One plate ties together the spindle and the belt-driving motor of a spin coater. Datum: spindle axis, top face; y to the rear, angles from x.

- Four posts below, with M5 threads at x ±37, y −32 and 96.
- Spindle housing on top: spigot 35.97 mm, 4 long; four M4 screws on a 52 mm circle at 45, 135, 225 and 315°.
- Seal block below, in line with it: spigot 35.97 mm, 3 long; three M4 screws on the same circle at 0, 205 and 270°.
- Motor on top at y 65, shaft down: 60 mm flange, 50 mm pilot, four M5 screws on 70 mm into loose nut bars beneath. It must shift 1.5 mm either way along y to tension the belt.
- Cable stay on top: M4 screws at x 36.5, y −20.5 and −9.5.
- The belt pulls with up to 120 N, 23 mm below the datum.
- It must conduct to earth. 300 a year.

Spindle and motor share one flat plate, so the belt's pull closes within it and never reaches the posts. It is aluminium 6061, 90 × 144 mm. A laser cuts the outline and the motor's opening; bore, holes and slots are milled in one set-up, which keeps their positions true to each other.

A single 36 mm bore takes the housing's spigot from above and the seal block's from below, so both are centred by the same cut. The spigots take up 4 + 3 = 7 mm, and the 7.94 mm plate keeps them just apart. It also gives the M4 screws full threads without nuts.

The motor's opening is 51 mm wide and 54 mm long, and its four screw slots are 5.5 × 8.5 mm. Both allow the 3 mm of travel.

Strength is no issue. The belt pulls 19 mm below the plate's middle, which makes 2.3 N m. Across the front slots, where about 50 mm of width remains, that is about 4 MPa. The plate stays uncoated to conduct.

The part in OpenSCAD (millimetres):

```openscad
// Motor plate. z = 0 is its underside; the datum, its top face, lies at z = PLATE_T.

$fn = 96;

CLEAR_5 = 5.5;
PLATE_T = 7.94;
PLATE_W = 90;
PLATE_D = 144;
PLATE_R = 6;
PLATE_Y = 32;
POSTS = on_corners(PLATE_W - 16, PLATE_D - 16, y = PLATE_Y);
PLATE_BORE = 36;
HOUSING_SCREWS = on_circle(52, [45, 135, 225, 315]);
BLOCK_SCREWS = on_circle(52, [0, 205, 270]);
MOTOR_Y = 65;
MOTOR_PILOT = 50;
BELT_TAKE_UP = 3;
MOTOR_SCREWS = on_circle(70, [45, 135, 225, 315]);
STAY_W = 22;
STAY_HOLES = [for (i = [-1, 1]) [-8.5, i * STAY_W / 4]];
PLATE_STAY = [PLATE_W / 2, -15];
PLATE_STAY_SCREWS = [for (p = STAY_HOLES) PLATE_STAY + p];

function on_circle(diameter, angles) =
    [for (a = angles) diameter / 2 * [cos(a), sin(a)]];

function on_corners(width, depth, x = 0, y = 0) =
    [for (j = [-1, 1], i = [-1, 1]) [x + i * width / 2, y + j * depth / 2]];

module at(points) {
    for (p = points) translate(p) children();
}

module rounded_rectangle(width, depth, r) {
    offset(r = r) square([width - 2 * r, depth - 2 * r], center = true);
}

// Slot along y, with its length taken between the centres of its ends
module slot(length, width) {
    hull()
        for (j = [-1, 1])
            translate([0, j * length / 2]) circle(d = width);
}

module plate() {
    linear_extrude(PLATE_T)
        difference() {
            translate([0, PLATE_Y]) rounded_rectangle(PLATE_W, PLATE_D, PLATE_R);
            circle(d = PLATE_BORE);
            at(concat(HOUSING_SCREWS, BLOCK_SCREWS, PLATE_STAY_SCREWS)) circle(r = 2);
            at(POSTS) circle(d = CLEAR_5);
            // The motor slides in its slots to tension the belt
            translate([0, MOTOR_Y]) {
                slot(BELT_TAKE_UP, MOTOR_PILOT + 1);
                at(MOTOR_SCREWS) slot(BELT_TAKE_UP, CLEAR_5);
            }
        }
}

plate();
```
